At the free end of a 20 mm ball screw, a surgical robot's slide needs a support that also props the cover above. From the front face of the screw's end bearing, 32 mm outside and 9 wide, on an axis 32 mm over a ground steel bed: the bed has holes for M6 screws at 10/±36 and 6 mm dowels at 10/±20; the cover's floor lies 109 mm above the bed and is held with its strip by M3 screws at 2/±12 and 2/±34. The nut's carrier must be stopped 23 mm ahead of the bearing by two bumpers, 20 mm long with M4 studs, at axis height and ±29. The drive can push with 2,100 N. The screw is held lengthwise at its other end, 478 mm away, and warms by up to 30 K. Yearly need: 30.

A warm screw grows: 478 × 11.5 × 10⁻⁶ × 30 = 0.16 mm. The bearing must be free to follow, so its 32 mm seat is 16 mm deep for a 9 mm ring, with 3 mm to spare in front and 4 behind. A 20 mm hole runs on through the back.

The same block does the two other jobs. It rises the full 109 mm to the cover's floor, where four M3 threads take the strip, and its front face carries the bumpers, 3 mm ahead of the bearing, so that 20 mm of rubber meets the carrier where it should.

Milled from 6061, it is 90 mm wide and 26 thick. The push of 2,100 N at 32 mm height makes 67 Nm. With the M6 screws in the middle of the foot, 13 mm from its edge, each sees about 2.6 kN. The dowels keep the axis in line with the other supports.

The model, in CadQuery:

```python
"""End block. The bearing's front face is at x = 756, the bed's top at z = 760 and the screw's axis at y = 0; x runs rearward."""

import math
import cadquery as cq

PITCH = {2.5: 0.45, 3: 0.5, 4: 0.7, 5: 0.8, 6: 1, 8: 1.25, 12: 1.75}  # ISO metric coarse
LEAD_IN = 0.5

TOWER_R = 60
SIDE_PLATE_THICK = 5
LEG_Y = TOWER_R - SIDE_PLATE_THICK
PIN_PLAY = 0.01
FORMED = 3
BEAM_Z = 720
BEAM_THICK = 20.5
BED_Z = (BEAM_Z + BEAM_THICK, 760)
BED_THICK = BED_Z[1] - BED_Z[0]
TROUGH_Z = 872
STRIP = (LEG_Y - 1, 3)
POST_TOP = TROUGH_Z - FORMED
SCREW_Z = 792
END_X = (753, 779)
SUPPORT = (15, 32, 9)  # bearings 7002 and 6002
BUMPER_Y = 29
MOUNT_X = sum(END_X) / 2

UNDERSIDE = cq.Plane(origin=(MOUNT_X, 0, BED_Z[1]), xDir=(1, 0, 0), normal=(0, 0, -1))
TOP = cq.Plane(origin=(758, 0, POST_TOP), xDir=(1, 0, 0), normal=(0, 0, 1))
FRONT = cq.Plane(origin=(END_X[0], 0, SCREW_Z), xDir=(0, 1, 0), normal=(-1, 0, 0))


def rounds(plane, at, d, depth):
    """Round cutters that go into the block from a plane on its face."""
    return cq.Workplane(plane).pushPoints(at).circle(d / 2).extrude(-depth)


def tap(body, plane, at, d, length, grip):
    """Blind tapped holes for a set of screws: grip is what they pass before their thread."""
    pitch = PITCH[d]
    depth = math.ceil(length + 1.5 * pitch) - grip
    core = round(d - pitch + 0.001, 1)
    return body.cut(rounds(plane, at, d, depth)).cut(rounds(plane, at, core, depth + 2 * pitch))


body = cq.Workplane("XY", origin=(MOUNT_X, 0, BED_Z[1])).box(
    END_X[1] - END_X[0], 90, POST_TOP - BED_Z[1], centered=(True, True, False)
)

# A bore with a lead-in at its mouth
seat_r = SUPPORT[1] / 2
bore = (
    cq.Workplane("XZ", origin=(0, 0, SCREW_Z))
    .polyline([
        (END_X[0], 0),
        (END_X[0], seat_r + LEAD_IN),
        (END_X[0] + LEAD_IN, seat_r),
        (END_X[0] + 16, seat_r),
        (END_X[0] + 16, 10),
        (END_X[1], 10),
        (END_X[1], 0),
    ])
    .close()
    .revolve(360, (0, 0), (1, 0))
)
body = body.cut(bore)

body = tap(body, UNDERSIDE, [(0, -36), (0, 36)], 6, 30, BED_THICK)
body = body.cut(rounds(UNDERSIDE, [(0, -20), (0, 20)], 6 + PIN_PLAY, 7))
body = tap(body, TOP, [(0, -34), (0, -12), (0, 12), (0, 34)], 3, 12, STRIP[1] + FORMED)
body = tap(body, FRONT, [(-BUMPER_Y, 0), (BUMPER_Y, 0)], 4, 6, 0)

result = body
```
